Needed: a brace for the end frame of a wall that glass panes lean on. It ties a leaning upright to the vertical post behind it.

1. Heights run along the upright from the line the glass stands on; depths run back from the upright's centreline, square to it.
2. The upright is 60 mm deep, 30 mm each side of its centreline. It runs from height 204 to 2,663.
3. The post leans 6 degrees relative to the upright. Its front face is 372 mm back at height 1,175 and 365 mm back at 1,235. The post is 80 mm deep.
4. The outer side faces of both lie in one plane.
5. A cross-tie passes above, with its underside at 1,340.
6. A leaning pane pushes the upright back with up to 300 N.
7. Thirty a year, in a damp hall.

Both members share one side plane, so a single flat plate can lap them and be welded on without fitted ends. I cut it by laser from 6.35 mm S235 and paint it after welding.

It is an L. The leg lies along the upright from height 960 to 1,235, which gives a weld 275 mm long. It is 152 mm wide and starts on the upright's centreline, so it laps 30 mm of steel. The arm is 60 mm deep and reaches 402 mm back. There it laps the post by 30 mm at its lower edge and 37 mm at its upper one. Its top stays 105 mm under the tie.

The push is small: as thrust along the arm, 300 N over 60 x 6.35 mm is 0.8 MPa. Above or below the arm it also bends it. At worst it acts at the upright's top, 1,458 mm above the arm's middle. If the arm held that alone, without the tie, 437 Nm over a section modulus of 3,810 mm³ would give 115 MPa, about half of the 235 MPa at which S235 yields. The shape is there for stiffness. An 80 mm radius fills the inner corner, where bending would otherwise concentrate.

The part in CadQuery (millimetres):

```python
"""Knee plate. Braces the end frame, from its vertical post to its leaning upright (the stile).

x runs back from the glass's rear face, so the upright's centreline is at x = 93.04; y is the height along the upright.
"""

import cadquery as cq

T3 = 3.04
T6 = 6.35
STILE = (80, 60, 4)
WALL_RAIL = (40, 40, 5)
KNEE_N, KNEE_V, KNEE_RADIUS = (245, 495), (960, 1175, 1235), 80
PANEL_N = 20
WALL_RAIL_N = PANEL_N + T3 + WALL_RAIL[0] / 2
STILE_N = WALL_RAIL_N + (WALL_RAIL[0] + STILE[1]) / 2


front, (leg, rear), (foot, arm, top) = STILE_N, KNEE_N, KNEE_V
result = (
    cq.Workplane("XY")
    .polyline([(front, foot), (leg, foot), (leg, arm), (rear, arm), (rear, top), (front, top)])
    .close()
    .extrude(T6)
    .edges("|Z")
    .edges(cq.selectors.NearestToPointSelector((leg, arm, T6 / 2)))
    .fillet(KNEE_RADIUS)
)
```
